In the right hip of a small walking robot, this plate closes the block round the leg's pitch servo and holds the pivot pin opposite its horn. From the pitch axis, the 41 × 20 mm case reaches 10 down and 31 up, with M2 case screws at 7.5 down and 28.5 up, 7.5 to each side; a 6 mm front plate, 21 high, is centred 20 up and 13.5 forward, with M2 threads 7 above and below its middle and a dowel hole there, and two shelves behind have M3 threads 15 back, at 33.5 up and 14.5 down. Front plate and shelves end 1 mm short of the case bottom, the thigh swings 6 mm beyond it, and the pin (5.06 mm shank, head 7 × 0.9) takes 45 N in a hard landing, 9.1 mm beyond the case bottom; one plate a year.

Between the ends of the front plate and the swinging thigh there are 7 mm. A 6 mm acetal plate leaves 1 mm of running gap, so every screw head on the outside is sunk 2 mm.

The case sits in a pocket 1 mm deep, 41.4 × 20.4, which holds it sideways, and four long case screws pull it in. The pin's head has its own recess at the bottom of the pocket, so the servo covers it and it can't work out inward. The shank is pressed into 4 mm of plate.

The outline follows the screws: 59 mm high, with a nose that runs forward to 16.5 mm where the front plate stands and drops back to 13 below it. A dowel between the two nose screws fixes the front plate's height, which sets another pivot. The rear edge lies 4.5 mm behind the shelf screws.

The model, in build123d:

```python
"""Right hip inner. Drawn as the left one, from the pitch axis with x up and y forward, then mirrored, so that y runs to the back.

z points to the horn: z = 0 is the top of the servo's lugs, and the case bottom lies at z = -30.
"""

import math
from collections import namedtuple
from build123d import *

Z = Vector(0, 0, 1)
PLATE = 6
LEAD_IN = 0.3
SEAT_PLAY = 0.2  # all round a servo case
CLEAR = {2: 2.2, 2.5: 2.7, 3: 3.2}
COUNTERBORE = {2: 4.4, 3: 6.2}
SUNK = 2
DOWEL_SEAT = 1.97
Servo = namedtuple("Servo", "name length width nose depth lug_t lug_reach hole_pitch hole_across screw inset rated stall speed amps")
STANDARD = Servo("Servo", 41, 20, 10, 30, 2.5, 7, 48, 10, 3, 2.5, 0.7, 2.0, 375, 2.5)
CASE_R = 1.5
SPAN = STANDARD.depth - 1  # between the two plates of a block: the case sits 1 deep in the second
BASE_OUT = -SPAN - PLATE  # that plate's outer face
PIN_D = 5
PIN_HEAD_D = 7
PIN_HEAD_SEAT = -SPAN - 2
PITCH_DROP = 20
SERVO_GAP = 0.5
SIDE_HALF, SIDE_END, SIDE_R = 13, 8.5, 6  # a block's plate: half its width, beyond the case, corners
HIP_REAR, HIP_R, NOSE_H, NOSE_SCREWS, NOSE_RAMP = 19.5, 4, 21, (-7, 7), 8
SHELF_SCREW = 4.5


def middle(servo):
    return servo.length / 2 - servo.nose


def tail(servo):
    return servo.length - servo.nose


def grid(x, dx, dy):
    return [(x + i * dx / 2, j * dy / 2) for i in (-1, 1) for j in (-1, 1)]


def case_holes(servo):
    return grid(middle(servo), servo.length - 2 * servo.inset, servo.width - 2 * servo.inset)


AXIS = [(0, 0)]
NOSE = STANDARD.width / 2 + SERVO_GAP + PLATE  # the hip block's front face, from its pitch axis
NOSE_HOLES = [(PITCH_DROP + x, NOSE - PLATE / 2) for x in NOSE_SCREWS]
NOSE_DOWEL = PITCH_DROP, NOSE - PLATE / 2
SHELF_LEVELS = [middle(STANDARD) + k * STANDARD.hole_pitch / 2 for k in (-1, 1)]
SHELF_HOLES = [(PITCH_DROP - x, -STANDARD.width / 2 - SERVO_GAP - SHELF_SCREW) for x in SHELF_LEVELS]


def slab(corners, z0, z1, radii=None):
    """A plate with straight edges; radii gives each corner's radius."""
    with BuildSketch(Plane.XY.offset(z0)) as outline:
        Polygon(*corners, align=None)
        for corner, r in zip(corners, radii or ()):
            if r:
                fillet(outline.vertices().sort_by_distance(corner)[0], r)
    extrude(outline.sketch, amount=z1 - z0, dir=Z)


def bore(points, d, z0, z1, on=Plane.XY, lead=0):
    """Round holes from their mouth at z0 to z1."""
    way = on.z_dir * math.copysign(1, z1 - z0)
    with BuildSketch(on.offset(z0)) as holes:
        with Locations(*points):
            Circle(d / 2)
    extrude(holes.sketch, amount=abs(z1 - z0), dir=way, mode=Mode.SUBTRACT)
    if lead:
        with Locations(*[Plane(on.from_local_coords((x, y, z0)), z_dir=way) for x, y in points]):
            Cone(d / 2 + lead, d / 2, lead, align=(Align.CENTER, Align.CENTER, Align.MIN), mode=Mode.SUBTRACT)


def recess(points, w, h, r, z0, z1, on=Plane.XY, lead=0):
    """Windows or pockets with round corners, from their mouth at z0 to z1."""
    way = math.copysign(1, z1 - z0)
    mouth = Plane(on.offset(z0).origin, on.x_dir, on.z_dir * way)
    for grow, depth, taper in [(0, abs(z1 - z0), 0)] + [(lead, lead, 45)] * bool(lead):
        with BuildSketch(mouth) as shape:
            with Locations(*[(x, y * way) for x, y in points]):
                RectangleRounded(w + 2 * grow, h + 2 * grow, r + grow)
        extrude(shape.sketch, amount=depth, taper=taper, mode=Mode.SUBTRACT)


def sunk(points, d, z0, z1, on=Plane.XY, depth=SUNK):
    """Holes for screws whose heads lie below the face at z0."""
    bore(points, CLEAR[d], z0, z1, on)
    bore(points, COUNTERBORE[d], z0, z0 + math.copysign(depth, z1 - z0), on)


def case_seat(servo, z0, z1, on):
    recess([(middle(servo), 0)], servo.length + 2 * SEAT_PLAY, servo.width + 2 * SEAT_PLAY, CASE_R + SEAT_PLAY, z0, z1, on, LEAD_IN)


def servo_pocket(on=Plane.XY):
    """The bottom of the case sits in it. Four M2x35 take the place of the servo's own M2x30, and bite 8 into the gear cover."""
    case_seat(STANDARD, -SPAN, -STANDARD.depth, on)
    sunk(case_holes(STANDARD), 2, BASE_OUT, -STANDARD.depth, on)


def pin_seat(on=Plane.XY, face=-STANDARD.depth):
    bore(AXIS, PIN_HEAD_D + 0.2, face, PIN_HEAD_SEAT, on)
    bore(AXIS, PIN_D, PIN_HEAD_SEAT, BASE_OUT, on, LEAD_IN)


def hip_side(outside, inside):
    """x is up, y forward; the nose holds the front plate."""
    low, high = -STANDARD.nose - SIDE_END - SERVO_GAP, tail(STANDARD) + SIDE_END + SERVO_GAP
    nose = PITCH_DROP - NOSE_H / 2, PITCH_DROP + NOSE_H / 2
    corners = [(low, -HIP_REAR), (high, -HIP_REAR), (high, SIDE_HALF - HIP_R), (nose[1], NOSE), (nose[0], NOSE), (nose[0] - NOSE_RAMP, SIDE_HALF), (low, SIDE_HALF)]
    slab(corners, min(outside, inside), max(outside, inside), [HIP_R, HIP_R, HIP_R, 0, 0, SIDE_R, HIP_R])
    sunk(NOSE_HOLES, 2, outside, inside)
    sunk(SHELF_HOLES, 3, outside, inside)
    bore([NOSE_DOWEL], DOWEL_SEAT, outside, inside)


def make_left_hip_inner():
    with BuildPart() as part:
        hip_side(BASE_OUT, -SPAN)
        servo_pocket()
        pin_seat()
    return part.part


part = make_left_hip_inner()
about = Plane.XZ

with BuildPart() as mirrored:
    add(mirror(part, about, mode=Mode.PRIVATE))

result = mirrored.part
```
